Needed: the body of a closed 24 V motor, 48.5 mm long between two end shields. It holds the stator and sheds about 20 W. z = 0 is the rear end; angles run from +x to +y.

- Shield spigots, 2 mm long: 50.96 mm at the rear, 51.96 mm at the front.
- Steel stator stack: 52.08 mm across, at z = 17 to 42, entering from the front. Its 3 mm wide key stands out to radius 27.3 at 285°. It must hold 0.6 N m when 80 K warm.
- Four M3 tie screws run through at x, y = ±22.5.
- On +y, a cover with a foot 35 mm wide sits 30 mm from the axis. Its M2.5 screws enter 5 mm at x = ±14, z = 2.75 and 22.75.
- Under it a plug 9.9 mm wide, at z = 3.7 to 10.9, and five 1 mm wires beside its latch pass out through a rubber collar 1 mm thick.
- Room: 70 x 70 mm. Quantity: 5,000 a year.

A constant section with a key channel suits an extrusion, and 6063 conducts the heat well. It is sawn, bored in one chucking, milled and tapped.

The section is 60 mm square with 40 mm flats. Its corners are relieved round a rib of 3.5 mm radius for each tie screw, which leaves 1.8 mm of wall outside the 3.4 mm hole.

The stator bore is 52 mm, so the housing goes on warm with 0.08 mm of shrink. At 80 K the aluminium outgrows the steel by 11e-6 x 52 x 80 = 0.046 mm, and about 0.03 mm of grip remains. The rear bore is 51 mm. The step between the bores stops the stack, and an undercut there lets it seat square.

The 3.2 mm channel takes the key without any broaching. An 18 x 11 mm window passes plug, wires and collar. The cover's threads are blind and leave 0.8 mm of metal over the stator.

The part in build123d (millimetres):

```python
"""Motor housing. A length of extrusion; z = 0 is its rear end."""

import math
from build123d import *

BASE = (Align.CENTER, Align.CENTER, Align.MIN)
LEAD = 0.4  # lead-in chamfer of seats and spigots
M3_CLEAR = 3.4
DRILL_POINT = 118
FRAME = 60
FLAT = 40
EDGE_R = 1.5
RIB_AT = 22.5
RIB_R = 3.5
GROOVE_R = 0.8
REAR_T = 4.5
HOUSING_L = 48.5
REAR_BORE = 51
WINDOW_W, WINDOW_L, WINDOW_R = 18, 11, 3.5
S_WINDOW = 12.3
UNDERCUT_D, UNDERCUT_W = 52.4, 1.5
S_HOUSING = REAR_T
STATOR_D = 52
STATOR_KEY_ANGLE = 285
CHANNEL_W, CHANNEL_AT, CHANNEL_R = 3.2, 27.6, 0.4  # the key's way in the extrusion
S_STACK = 21.5
S_COVER = 17.25
COVER_SCREW_X = 28
COVER_SCREW_Y = 20
COVER_THREAD_L = 5.7
COVER_DRILL_L = 6.5


def half_section(points):
    """A closed (radius, z) outline, to be revolved about z."""
    with BuildSketch(Plane.XZ) as section:
        with BuildLine():
            Polyline(*points, close=True)
        make_face()
    return section.sketch


def frame_outline(z=0):
    """The motor's section: a square whose corners are relieved round a rib for each tie screw."""
    with BuildSketch(Plane.XY.offset(z)) as outline:
        Rectangle(FRAME, FLAT)
        Rectangle(FLAT, FRAME)
        fillet([v for v in outline.vertices() if max(abs(v.X), abs(v.Y)) > FRAME / 2 - 0.1], EDGE_R)
        Rectangle(2 * RIB_AT, 2 * RIB_AT)
        with GridLocations(2 * RIB_AT, 2 * RIB_AT, 2, 2):
            Circle(RIB_R)
        fillet([v for v in outline.vertices() if abs(min(abs(v.X), abs(v.Y)) - FLAT / 2) < 0.01 and max(abs(v.X), abs(v.Y)) < RIB_AT + RIB_R], GROOVE_R)
    return outline.sketch


def key_channel():
    with BuildSketch() as channel:
        with PolarLocations(CHANNEL_AT - CHANNEL_W, 1, STATOR_KEY_ANGLE):
            RectangleRounded(2 * CHANNEL_W, CHANNEL_W, CHANNEL_R)
    return channel.sketch


def drill_tip(d):
    return d / 2 / math.tan(math.radians(DRILL_POINT / 2))


def blind_hole(d, depth, opened_d, opened_l):
    """A drilled hole down from z = 0 with its point; its tapped or reamed length is drawn at the full diameter."""
    mouth = [(opened_d / 2, 0), (opened_d / 2, -opened_l), (d / 2, -opened_l)]
    with BuildPart() as hole:
        revolve(half_section([(0, 0), *mouth, (d / 2, -depth), (0, -depth - drill_tip(d))]), Axis.Z)
    return hole.part


def round_edges(part, d, z):
    return [e for e in part.edges().filter_by(GeomType.CIRCLE) if abs(e.radius - d / 2) < 0.002 and abs(e.arc_center.Z - z) < 0.002 and math.hypot(e.arc_center.X, e.arc_center.Y) < 0.002]


TIE_SCREWS = [(x * RIB_AT, y * RIB_AT) for x, y in ((1, 1), (-1, 1), (-1, -1), (1, -1))]
COVER_SCREWS = [(x * COVER_SCREW_X / 2, y * COVER_SCREW_Y / 2) for x, y in ((1, 1), (-1, 1), (-1, -1), (1, -1))]

with BuildPart() as housing:
    extrude(frame_outline(), HOUSING_L)
    # the stator stops on the undercut step between the two bores, and its key runs in the channel
    Hole(REAR_BORE / 2)
    with Locations((0, 0, S_STACK - S_HOUSING)):
        Cylinder(STATOR_D / 2, HOUSING_L, align=BASE, mode=Mode.SUBTRACT)
        Cylinder(UNDERCUT_D / 2, UNDERCUT_W, align=BASE, mode=Mode.SUBTRACT)
    chamfer(round_edges(housing, REAR_BORE, 0) + round_edges(housing, STATOR_D, HOUSING_L), LEAD)
    extrude(key_channel(), HOUSING_L, mode=Mode.SUBTRACT)
    with Locations(*TIE_SCREWS):
        Hole(M3_CLEAR / 2)
    # window for the plugs and M2.5 threads for the cover
    top = Plane(origin=(0, FRAME / 2, -S_HOUSING), x_dir=(-1, 0, 0), z_dir=(0, 1, 0))
    with BuildSketch(top):
        with Locations((0, S_WINDOW)):
            RectangleRounded(WINDOW_W, WINDOW_L, WINDOW_R)
    extrude(amount=-FRAME / 4, mode=Mode.SUBTRACT)
    with Locations(top), Locations(*[(x, S_COVER + y) for x, y in COVER_SCREWS]):
        add(blind_hole(2.05, COVER_DRILL_L, 2.5, COVER_THREAD_L), mode=Mode.SUBTRACT)

result = housing.part
```
